This is the floor of a driverless stacker's chassis. It carries battery and ballast and closes the underside. Positions: x from the centre line, y back from the nose, z up from the ground.

- Side walls: inner faces at x ±385. Bulkheads stand on it, the front one's face at y 542.
- Everything stands at z 60. Keep at least 35 mm above the ground.
- Battery and bed, 416 kg: M12 screws at (±250, 665).
- Ballast, 358 kg, over x -300 to 380 and y 792 to 1,032: M16 screws at (-200, 912) and (280, 912).
- A charging plate, 160 x 80, looks down at (0, 1,150); M6 screws at (±95, 1,120) and (±95, 1,180).
- Wheels turn behind y 1,285, from x ±248 outwards. Axle plates, inner faces at x ±226, reach down past the floor behind y 1,275.
- Scanner bracket: M6 at (±25, 1,328). The scanner starts at y 1,361.
- All screws come from above.
- 100 a year.

The plate ties the walls together and has to hold every screw itself, since nuts below would use up ground clearance. I choose 20 mm S355, laser-cut, then drilled and tapped in a jig. That gives the M16 ballast screws a thread 20 mm deep and leaves 40 mm above the ground.

Strength does not decide the thickness. The ballast's 3.5 kN over a 770 mm span, carried by only the 240 mm strip below it, gives about 21 MPa.

The plate is 770 mm wide from y 542 to 1,275. There it steps in to 452 mm, which clears the wheels by 10 mm and fits between the axle plates. This tongue runs on to y 1,357 to carry the scanner bracket and stops 4 mm short of the scanner.

The charging opening is 162 x 82 mm, 1 mm clear all round, with 6 mm corner radii.

The model, in CadQuery:

```python
"""Floor plate."""

import cadquery as cq

WALL_X = 400
WALL_T = 15
INSIDE = WALL_X - WALL_T
GROUND = 40  # ground clearance
FLOOR_T = 20
FLOOR_TOP = GROUND + FLOOR_T
BULKHEAD_YS = (542, 777)
REAR_Y, REAR_T = 1342, 15
WINDOW = (553, BULKHEAD_YS[1], 148, 822)  # the battery slides out here: y from, y to, z from, z to
SLAB = (-300, 380, 792, 1032)
BATTERY_Y = (WINDOW[0] + WINDOW[1]) / 2
CHARGE_SEAT, CHARGE_BODY = (0, 1150), (160, 80)  # the charging contacts look down through the floor
BED_SCREWS = [(x, BATTERY_Y) for x in (-250, 250)]
SLAB_SCREWS = [(x, (SLAB[2] + SLAB[3]) / 2) for x in (SLAB[0] + 100, SLAB[1] - 100)]
REAR_SCANNER_Y = 1414
BRACKET_FOOT_SCREWS = [(-25, 86), (25, 86)]
CHEEK_X = 226  # inner face of the inner axle plates


def both_sides(half):
    """An outline that is symmetric about u = 0, from its right half."""
    return [*half, *[(-c[0], *c[1:]) for c in reversed(half)]]


def grid(w, h, at=(0, 0)):
    return [(at[0] + i * w / 2, at[1] + j * h / 2) for i in (-1, 1) for j in (-1, 1)]


REAR_BRACKET_SCREWS = [(x, REAR_SCANNER_Y - y) for x, y in BRACKET_FOOT_SCREWS]
CHARGE_SCREWS = grid(CHARGE_BODY[0] + 30, CHARGE_BODY[1] - 20, CHARGE_SEAT)

charge_opening = (
    cq.Workplane("XY")
    .box(CHARGE_BODY[0] + 2, CHARGE_BODY[1] + 2, FLOOR_T, centered=(True, True, False))
    .edges("|Z")
    .fillet(6)
    .translate((*CHARGE_SEAT, GROUND))
)

result = (
    cq.Workplane("XY", origin=(0, 0, GROUND))
    .polyline(both_sides([(INSIDE, BULKHEAD_YS[0]), (INSIDE, 1275), (CHEEK_X, 1275), (CHEEK_X, REAR_Y + REAR_T)]))
    .close()
    .extrude(FLOOR_T)
    .faces(">Z")
    .workplane(origin=(0, 0, FLOOR_TOP))
    .pushPoints(BED_SCREWS)
    .hole(12)
    .pushPoints(SLAB_SCREWS)
    .hole(16)
    .pushPoints(REAR_BRACKET_SCREWS + CHARGE_SCREWS)
    .hole(6)
    .cut(charge_opening)
)
```
